Five leads pass through a slot in the leg of a wheel module, and this part lies below them, so that a lead that sags doesn't rub on milled aluminium edges. The slot is 38.4 mm wide and open at the top. Datum: the slot's floor, and the axis of the 6.6 mm screw holes that come through both of its side walls, 20 mm above the floor. From that axis the floor runs 18 mm outward to the leg's back and 46 mm inward. The slot's walls are 14 mm thick at the holes, and an M6 x 25 screw comes through each from outside the leg, to a nut inside this part. The leads normally hang no lower than 36 mm above the floor. Past the floor's inner end they lie over a 12 mm rod that crosses the slot, 66 mm inward of the screw axis and with its top 51 mm above the floor. They weigh next to nothing, but the leg shakes over floor joints. Dust, damp, -10 to +55 °C. Make it for 1,200 modules a year, one each.

The tray has to line the floor and both walls, so it is a U of 2 mm DC01: laser-cut flat, bent twice, tumbled for smooth edges and painted.

It is 38 mm wide, 0.2 mm clear of each slot wall, and 31 mm high, about 5 mm below the leads' usual path. Along the slot it is 54 mm long. The outer end lies 19 mm from the screw axis, 1 mm past the leg's edge, so a sagging lead meets painted steel there and not the milled corner. The inner end stops 11 mm short of the floor's end, whose edge can stay bare: the rod, 20 mm further in, holds the leads well above it.

The tops of the side walls have 5 mm corner radii, where a lead would touch first. The bends are 2 mm inside and 4 mm outside. One 7 mm hole in each side takes an M6 screw, with a little room for bending error. With the nuts inside, each screw's end would stand almost 9 mm into the tray, 20 mm above the floor, where a sagging lead can rub on its thread. So the leg's designer is asked to turn the screws round: M6 x 25 button heads inside, smooth and 3.3 mm high, and the nuts outside the leg. The tray's side, its gap, the leg's wall and a 5.2 mm nut take up 21.4 mm of the 25. With its head a screw is 28.3 mm long, so it goes in from between the tray's sides, which are 34 mm apart, even past the other one's head. A 4 mm key with a short arm of 25 mm fits into the 27.4 mm between the heads and holds the screw while its nut is tightened. The model below has only the tray and no screws or nuts.

The model, in FreeCAD:

```python
"""Cable channel. z = 0 is the slot's floor, x = 0 the slot's middle and y = 0 the tray's outer end; Y runs inward, with the screw axis at y = 19.

SLOT_FLOOR, CHANNEL_SCREW and CHANNEL_FRONT are places on the leg, counted from the leg's own origin; only their differences matter here.
"""

import FreeCAD as App
import Part
from FreeCAD import Vector

METRIC = {3: (0.5, 3.4, 5.5, 3), 4: (0.7, 4.5, 7, 4), 5: (0.8, 5.5, 8.5, 5), 6: (1, 6.6, 10, 6), 8: (1.25, 9, 13, 8), 12: (1.75, 13.5, 18, 12)}
SLOT_FLOOR = 73
CHANNEL_SCREW = (-141, 93)  # M6
CHANNEL_T, CHANNEL_W, CHANNEL_H, CHANNEL_FRONT, CHANNEL_L, CHANNEL_R = 2, 38, 31, -160, 54, 5


def near(shape, point):
    """The edge whose middle is closest to the point."""
    return min(shape.Edges, key=lambda e: e.CenterOfMass.distanceToPoint(Vector(*point)))


t, outer = CHANNEL_T, CHANNEL_W / 2
half = [(outer, 0), (outer, CHANNEL_H), (outer - t, CHANNEL_H), (outer - t, t)]
points = [Vector(x, 0, z) for x, z in half + [(-x, z) for x, z in half[::-1]]]
u = Part.Face(Part.makePolygon(points + points[:1]))
channel = u.extrude(Vector(0, CHANNEL_L, 0))
for (x, z), radius in ((half[0], 2 * t), (half[3], t)):
    channel = channel.makeFillet(radius, [near(channel, (way * x, CHANNEL_L / 2, z)) for way in (1, -1)])

top = [near(channel, (way * (outer - t / 2), y, CHANNEL_H)) for way in (1, -1) for y in (0, CHANNEL_L)]
channel = channel.makeFillet(CHANNEL_R, top)

screw = Vector(-outer - 1, CHANNEL_SCREW[0] - CHANNEL_FRONT, CHANNEL_SCREW[1] - SLOT_FLOOR)
channel = channel.cut(Part.makeCylinder((METRIC[6][1] + 0.4) / 2, CHANNEL_W + 2, screw, Vector(1, 0, 0)))

result = channel
Part.show(result)
```
